- Job: fit a spray head with a large bolt circle to a robot's small tool face.
- Datum: the tool face; distances run forward.
- Robot side: Ø31.5 recess, four M6 threads 8.5 mm deep on Ø50, and a Ø6 dowel hole on that circle midway between two.
- Head side: 8 mm plate with a Ø62 hole. Twelve places lie evenly on Ø100: eleven Ø9 holes and one Ø6.3 dowel hole, 90° anticlockwise from the robot's dowel, seen from the head.
- Swing: the wrist bends 120° each way about an axis 100 mm behind the tool face. The part must then clear a cover 66 mm off the forearm's centre line.
- Load: 20 kg in all, including this part; 100 N m peak bending.
- Length: up to 35 mm. Solvent and resin mist.
- 60 a year.

Every gram here comes off the tool's 20 kg, so the adapter is 6061-T6 bar, about 0.5 kg, turned, drilled and anodised.

A plain Ø125 disc on the tool face would hit the forearm. At 120° its rear edge would be 100 sin 120° − 62.5 / 2 = 55 mm from the centre line, where 66 is needed. So a Ø63 neck carries the disc 14 mm forward. The edge then passes at 67.5 mm, 1.5 mm clear.

The disc is 12 mm thick and tapped right through for eleven M8 screws, which gives one and a half diameters of thread in aluminium. The four M6 heads sink below the front face in Ø11 counterbores.

Short spigots centre both sides: Ø31.46 × 4 mm in the robot's recess, and Ø61.6 × 1.5 mm in the head's plate. Reamed Ø6 holes hold the two dowels, and the centre is bored to Ø20.

The counterbores come within 30.8 − (25 + 5.5) = 0.3 mm of the front spigot's rim. Four such slivers would bend out and jam in the head's plate, so an Ø11 cutter, centred on the edge of the plate's hole, opens the rim at each down to the front face, 11 mm wide. The rest of the rim still centres the plate.

The part in CadQuery (millimetres):

```python
"""Head adapter."""

import cadquery as cq

ADAPTER_T = 26
PLAY = 0.04
CLEAR = {6: 6.6}

HEAD_PCD, HEAD_HOLE, HEAD_ADAPTER_D = 100, 62, 125
ADAPTER_NECK = 14  # lets the disc's rim pass the forearm's cover when the wrist is bent by 120 degrees
BORE = 20
EDGE = 0.5
BOTTOM, TOP = -4, ADAPTER_T + 1.5

rear_r = (31.5 - PLAY) / 2
neck_r = 63 / 2
front_r = (HEAD_HOLE - 0.4) / 2

HEAD_ADAPTER = [
    (rear_r - EDGE, BOTTOM),
    (rear_r, BOTTOM + EDGE),
    (rear_r, 0),
    (neck_r, 0),
    (neck_r, ADAPTER_NECK),
    (HEAD_ADAPTER_D / 2, ADAPTER_NECK),
    (HEAD_ADAPTER_D / 2, ADAPTER_T),
    (front_r, ADAPTER_T),
    (front_r, TOP - EDGE),
    (front_r - EDGE, TOP),
    (BORE / 2 + EDGE, TOP),
    (BORE / 2, TOP - EDGE),
    (BORE / 2, BOTTOM + EDGE),
    (BORE / 2 + EDGE, BOTTOM),
]

result = (
    cq.Workplane("XZ")
    .polyline(HEAD_ADAPTER)
    .close()
    .revolve(360, (0, 0, 0), (0, 1, 0))
    .copyWorkplane(cq.Workplane("XY", origin=(0, 0, TOP)))
    # screws to the wrist, with their heads sunk to z = 18
    .polarArray(25, 45, 360, 4)
    .cboreHole(CLEAR[6], 11, TOP - 18)
    # in the front spigot, where the counterbores would leave slivers of 0.3
    .polarArray(HEAD_HOLE / 2, 45, 360, 4)
    .hole(11, TOP - ADAPTER_T)
    # M8 threads for the head, with a dowel in the twelfth place
    .polarArray(HEAD_PCD / 2, 120, 300, 11)
    .hole(8)
    .pushPoints([(0, HEAD_PCD / 2), (25, 0)])
    .hole(6)
)
```
